Floor of a server's backup battery pack; 20,000 a year. Datum: x forward from the rear face, y left of centre, z up from the underside, in mm.

- Shroud: two slots at y = ±20, 11 wide, 2 high from z = 0, 4 deep. The pack tilts out by 15 degrees. Each slot may take 50 N upward.
- Cells: three, 18.4 diameter, 65 long, lying across at x = 11.2, 31.2, 51.2, axes at z = 11.7. Shock: 30 N each, any direction. Silicone also bonds them to the floor.
- Board: 1.6 thick, underside z = 4.4, rear edge x = 64, front edge x = 117.9; 2.2 holes at (68, -29) and (86.5, 30.5). Two connectors on top, undersides at z = 6, take their plugs over the front wall: one 9.6 wide at y = 10.8 with its mouth at x = 119.5, one 18 wide at y = -22.6 with its mouth at x = 120.3.
- Nose: stands on the front at z = 6, outline reaching x = 123.2; two 2.2 x 9.5 screws from below at (98, -30) and (98, 1).
- Steel spacer at (115.6, -3.6): 6 diameter; head 7.8 x 1.2, top at z = 4.4.
- Cover: 92 x 72.5, walls 1.6, closes at z = 6 for good.
- UL 94 V-0.

Everything here is reached from above or below, so I mould it in PC-ABS V-0 with a straight pull and 1.6 mm walls.

Two toes, 10 mm wide and 3 mm long, enter the slots. A 15 degree bevel underneath lets them turn out. With 50 N at the tip the root sees 50 x 3 / 4.27 = 35 MPa, and a fillet on top eases the corner.

Six ribs, 1 mm thick, cradle the cells, and short stops stand 0.3 mm off their ends. The floor between stays open for silicone. A partition to z = 17 separates cells and board, with a 0.8 mm fillet at its root.

Two pegged posts locate the board. The screw bosses are bored 4.6 mm for the heads, which sink to z = 2.6. The spacer's hole leaves at least 0.1 mm all round, and its head rests on a seat at z = 3.2.

Since the cover never comes off, I weld it: a lip 0.7 mm high carries a 0.4 mm energy director.

The part in FreeCAD (millimetres):

```python
"""Base."""

from math import radians, sqrt, tan

import FreeCAD as App
import Part
from FreeCAD import Vector

WALL, RIB, DRAFT, PLAY, GAP = 1.6, 1, 1, 0.1, 0.3
CAGE_L = 92
CAGE_W = 72.5
EDGE_R = 0.6
SPLIT = 6
LIP_IN = 0.8
LIP_H = 0.7
LIP_END = 88
DIRECTOR_W, DIRECTOR_H = 0.6, 0.4  # energy director on the lip, whose flank leads the cover on
TOE_L, TOE_W, TOE_Y, TOE_BEVEL = 3, 10, 20, 15  # toes for the slot in the host's air shroud, bevelled to tilt out of it
SADDLE_L, SADDLE_Y, SADDLE_H, STOP_L = 14.4, 20, 8, 2.4
RELIEF = 0.4  # of the base's wall under the two connectors
PARTITION_X, PARTITION_L, PARTITION_H, PARTITION_R = 62.6, 62, 17, WALL / 2  # R: the fillet at its root
NOSE_X, NOSE_Y, NOTCH_R = 119.8, 20.5, 5.7
WAIST_Y = NOSE_Y - 0.9
WAIST = [(109.2, NOSE_Y), (107.6, WAIST_Y), (95.4, WAIST_Y), (94.8, NOSE_Y)]
GRIP_X = 123.2
GRIP_Y = -22.6
GRIP_R = 42
GRIP_CORNER = 2
NOSE_SCREWS = [(98, -30), (98, 1)]
CLEAR_D = 2.4
HEAD_BORE = 4.6
HEAD_Z = 2.6
SCREW = (115.6, -3.6)
LIMITER_D = 6
LIMITER_HEAD_H = 1.2
CELL_D, CELL_L, CELL_PITCH, CELL_Z = 18.4, 65, 20, 11.7  # 18650
CELL_X = [11.2 + k * CELL_PITCH for k in range(3)]
CELL_END = CELL_L / 2
BOARD_T, BOARD_FRONT, LUG_R = 1.6, 117.9, 4.4
BOARD_Z = SPLIT - BOARD_T
POSTS, POST_D, PEG_D = [(68, -29), (86.5, 30.5)], 3.4, 2
POWER = (119.5, 10.8, SPLIT + 5)
POWER_W = 9.6
SIGNAL = (120.3, GRIP_Y, SPLIT + 2.5)
SIGNAL_W = 18
INNER_R = 0.002  # at the foot of a drafted inner corner, which opens upwards as a cone


def outline(path):
    """A closed wire through points and arcs, with straight lines between them."""
    ends = []
    for item in path:
        if isinstance(item, Vector):
            ends.append((item, item))
        else:
            ends.append((item.valueAt(item.FirstParameter), item.valueAt(item.LastParameter)))
    edges = []
    for k, item in enumerate(path):
        if not isinstance(item, Vector):
            edges.append(item)
        start, end = ends[k][1], ends[(k + 1) % len(path)][0]
        if (end - start).Length > 1e-6:
            edges.append(Part.makeLine(start, end))
    return Part.Wire(edges)


def arc(start, middle, end):
    """An arc through three points."""
    return Part.Arc(start, middle, end).toShape()


def corner(start, end, centre):
    """The arc of a rounded corner."""
    out = (start - centre) + (end - centre)
    middle = centre + out * ((start - centre).Length / out.Length)
    return arc(start, middle, end)


def rectangle(length, width, z=0):
    """A rectangle centred on the Z axis."""
    x, y = length / 2, width / 2
    return outline([Vector(-x, -y, z), Vector(x, -y, z), Vector(x, y, z), Vector(-x, y, z)])


def drafted(plan, height, draft):
    """A plan extruded upwards that narrows by the draft angle."""
    foot = plan.makeOffset2D(-INNER_R).Wires[0]
    top = plan.makeOffset2D(-INNER_R - height * tan(radians(draft))).Wires[0]
    return Part.makeLoft([foot, top.translated(Vector(0, 0, height))], True, True)


def drafted_block(length, width, height, draft):
    """A block on the XY plane that narrows by the draft angle."""
    inset = 2 * height * tan(radians(draft))
    return Part.makeLoft(
        [rectangle(length, width), rectangle(length - inset, width - inset, height)], True, True
    )


def drafted_pin(x, y, radius, height):
    """A round boss on the XY plane."""
    return Part.makeCone(radius, radius - height * tan(radians(DRAFT)), height, Vector(x, y, 0))


def centred_box(x, y, z, length, width, height):
    """A box centred on x and y that stands on z."""
    return Part.makeBox(length, width, height, Vector(x - length / 2, y - width / 2, z))


def grip_corner(y, centre_y):
    """Where a rounded corner of the grip meets the straight edge at y, and the grip's arc; and its centre."""
    x = GRIP_X - GRIP_R
    dy = centre_y - GRIP_Y
    dx = sqrt((GRIP_R - GRIP_CORNER) ** 2 - dy**2)
    k = GRIP_R / (GRIP_R - GRIP_CORNER)
    return Vector(x + dx, y, 0), Vector(x + k * dx, GRIP_Y + k * dy, 0), Vector(x + dx, centre_y, 0)


def base_plan():
    """The outline under the cover and the nose. At the spacer it steps back to the board's front edge."""
    side, near, far = CAGE_W / 2, SCREW[1] - NOTCH_R, SCREW[1] + NOTCH_R
    low_edge, low_arc, low_centre = grip_corner(-side, -side + GRIP_CORNER)
    high_edge, high_arc, high_centre = grip_corner(near, near - GRIP_CORNER)
    r = EDGE_R
    path = [
        corner(low_edge, low_arc, low_centre),
        arc(low_arc, Vector(GRIP_X, GRIP_Y, 0), high_arc),
        corner(high_arc, high_edge, high_centre),
        Vector(BOARD_FRONT, near, 0),
        Vector(BOARD_FRONT, far, 0),
        corner(Vector(NOSE_X - r, far, 0), Vector(NOSE_X, far + r, 0), Vector(NOSE_X - r, far + r, 0)),
        corner(
            Vector(NOSE_X, NOSE_Y - r, 0), Vector(NOSE_X - r, NOSE_Y, 0), Vector(NOSE_X - r, NOSE_Y - r, 0)
        ),
    ]
    path += [Vector(x, y, 0) for x, y in WAIST]
    path += [
        Vector(CAGE_L, NOSE_Y, 0),
        corner(Vector(CAGE_L, side - r, 0), Vector(CAGE_L - r, side, 0), Vector(CAGE_L - r, side - r, 0)),
        corner(Vector(r, side, 0), Vector(0, side - r, 0), Vector(r, side - r, 0)),
        corner(Vector(0, -side + r, 0), Vector(r, -side, 0), Vector(r, -side + r, 0)),
    ]
    return outline(path)


def base_body():
    """The base before its screw holes and the toes' bevel."""
    plan = base_plan()

    depth = SPLIT + LIP_H - WALL
    rim = plan.makeOffset2D(-WALL).Wires[0]
    floor = rim.makeOffset2D(-depth * tan(radians(DRAFT)), 2).Wires[0]
    room = Part.makeLoft(
        [rim.translated(Vector(0, 0, SPLIT + LIP_H)), floor.translated(Vector(0, 0, WALL))], True
    )
    room = room.makeFillet(EDGE_R, [e for e in room.Edges if abs(e.CenterOfMass.z - WALL) < 0.01])

    base = drafted(plan, SPLIT, DRAFT)
    lip = Part.makeBox(
        LIP_END - LIP_IN, CAGE_W - 2 * LIP_IN, LIP_H, Vector(LIP_IN, -CAGE_W / 2 + LIP_IN, SPLIT)
    )
    base = base.fuse(lip).removeSplitter().cut(room).removeSplitter()

    # energy director, along the middle of the lip
    outer, inner = (LIP_IN + WALL - DIRECTOR_W) / 2, (LIP_IN + WALL + DIRECTOR_W) / 2
    end = outer + LIP_END - 2 * WALL
    y_out, y_in = CAGE_W / 2 - outer, CAGE_W / 2 - inner
    director = drafted(
        outline(
            [
                Vector(outer, -y_out, 0),
                Vector(end, -y_out, 0),
                Vector(end, -y_in, 0),
                Vector(inner, -y_in, 0),
                Vector(inner, y_in, 0),
                Vector(end, y_in, 0),
                Vector(end, y_out, 0),
                Vector(outer, y_out, 0),
            ]
        ),
        DIRECTOR_H,
        30,
    )
    base = base.fuse(director.translated(Vector(0, 0, SPLIT + LIP_H)))

    toe_r = 1.5
    toe_core = rectangle(2 * (TOE_L - toe_r), TOE_W - 2 * toe_r)
    toe_foot = toe_core.makeOffset2D(toe_r).Wires[0]
    toe_top = toe_core.makeOffset2D(toe_r - WALL * tan(radians(DRAFT))).Wires[0]
    toe = Part.makeLoft([toe_foot, toe_top.translated(Vector(0, 0, WALL))], True, True)
    for y in (-TOE_Y, TOE_Y):
        base = base.fuse(toe.translated(Vector(0, y, 0)))
    base = base.removeSplitter()
    toe_roots = [
        e for e in base.Edges if abs(e.CenterOfMass.x) < PLAY and abs(e.CenterOfMass.z - WALL) < PLAY
    ]
    base = base.makeFillet(EDGE_R, toe_roots)

    # the seat round the limiter, bosses and posts
    x, y = SCREW
    notch_y = sqrt(NOTCH_R**2 - (BOARD_FRONT - x) ** 2)
    lug_y = sqrt(LUG_R**2 - (BOARD_FRONT - x) ** 2)
    seat = drafted(
        outline(
            [
                arc(
                    Vector(BOARD_FRONT, y + notch_y, 0),
                    Vector(x - NOTCH_R, y, 0),
                    Vector(BOARD_FRONT, y - notch_y, 0),
                ),
                arc(
                    Vector(BOARD_FRONT, y - lug_y, 0),
                    Vector(x + LUG_R, y, 0),
                    Vector(BOARD_FRONT, y + lug_y, 0),
                ),
            ]
        ),
        BOARD_Z,
        DRAFT,
    )
    bosses = [drafted_pin(x, y, HEAD_BORE / 2 + RIB + PLAY, BOARD_Z) for x, y in NOSE_SCREWS]
    posts = [drafted_pin(x, y, POST_D / 2, BOARD_Z) for x, y in POSTS]
    base = base.fuse(seat).removeSplitter().fuse(bosses + posts).removeSplitter()

    # the board's front edge lies over the wall here
    base = base.cut(
        centred_box(BOARD_FRONT, SCREW[1], BOARD_Z, 2 * NOTCH_R, 2 * (NOTCH_R + WALL), WALL + 1)
    )
    base = base.cut(Part.makeCylinder(LUG_R, SPLIT, Vector(*SCREW, BOARD_Z - LIMITER_HEAD_H)))
    for (x, y, _), width in ((POWER, POWER_W), (SIGNAL, SIGNAL_W)):
        base = base.cut(centred_box(x, y, SPLIT - RELIEF, 4 * WALL, width + 0.8, WALL))
    base = base.fuse([Part.makeCylinder(PEG_D / 2, BOARD_T + 0.5, Vector(x, y, BOARD_Z)) for x, y in POSTS])

    partition = drafted_block(WALL, PARTITION_L, PARTITION_H - WALL, DRAFT / 2)
    base = base.fuse(partition.translated(Vector(PARTITION_X, 0, WALL))).removeSplitter()
    partition_root = [
        e
        for e in base.Edges
        if abs(e.CenterOfMass.x - PARTITION_X) < WALL / 2 + PLAY
        and abs(e.CenterOfMass.y) < PARTITION_L / 2 + PLAY
        and abs(e.CenterOfMass.z - WALL) < PLAY
    ]
    base = base.makeFillet(PARTITION_R, partition_root)

    # saddles under the cells
    saddle = drafted_block(SADDLE_L, RIB, SADDLE_H - WALL, DRAFT / 2)
    saddles = [saddle.translated(Vector(x, y, WALL)) for x in CELL_X for y in (-SADDLE_Y, SADDLE_Y)]
    cells = [
        Part.makeCylinder(
            CELL_D / 2 + 2 * PLAY, CELL_L, Vector(x, -CELL_L / 2, CELL_Z + 2 * PLAY), Vector(0, 1, 0)
        )
        for x in CELL_X
    ]
    base = base.fuse(saddles).cut(cells)

    # stops at their ends
    stop = drafted_block(RIB, STOP_L, SPLIT - WALL, DRAFT / 2)
    stops = [
        stop.translated(Vector(x, side * (CELL_END + GAP + STOP_L / 2), WALL))
        for x in CELL_X
        for side in (-1, 1)
    ]
    return base.fuse(stops).removeSplitter()


head_bores = [Part.makeCylinder(HEAD_BORE / 2, HEAD_Z, Vector(x, y, 0)) for x, y in NOSE_SCREWS]
clearances = [Part.makeCylinder(CLEAR_D / 2, BOARD_Z, Vector(x, y, 0)) for x, y in NOSE_SCREWS]
limiter_bore = Part.makeCone(
    LIMITER_D / 2 + 1.5 * PLAY,
    LIMITER_D / 2 + PLAY,
    BOARD_Z - LIMITER_HEAD_H,
    Vector(*SCREW, 0),
)
toe_bevel = Part.Face(
    outline(
        [
            Vector(0, -CAGE_W / 2, 0),
            Vector(-2 * TOE_L, -CAGE_W / 2, 2 * TOE_L * tan(radians(TOE_BEVEL))),
            Vector(-2 * TOE_L, -CAGE_W / 2, 0),
        ]
    )
).extrude(Vector(0, CAGE_W, 0))

result = base_body().cut(head_bores).cut(clearances).cut(limiter_bore).cut(toe_bevel).removeSplitter()
Part.show(result)
```
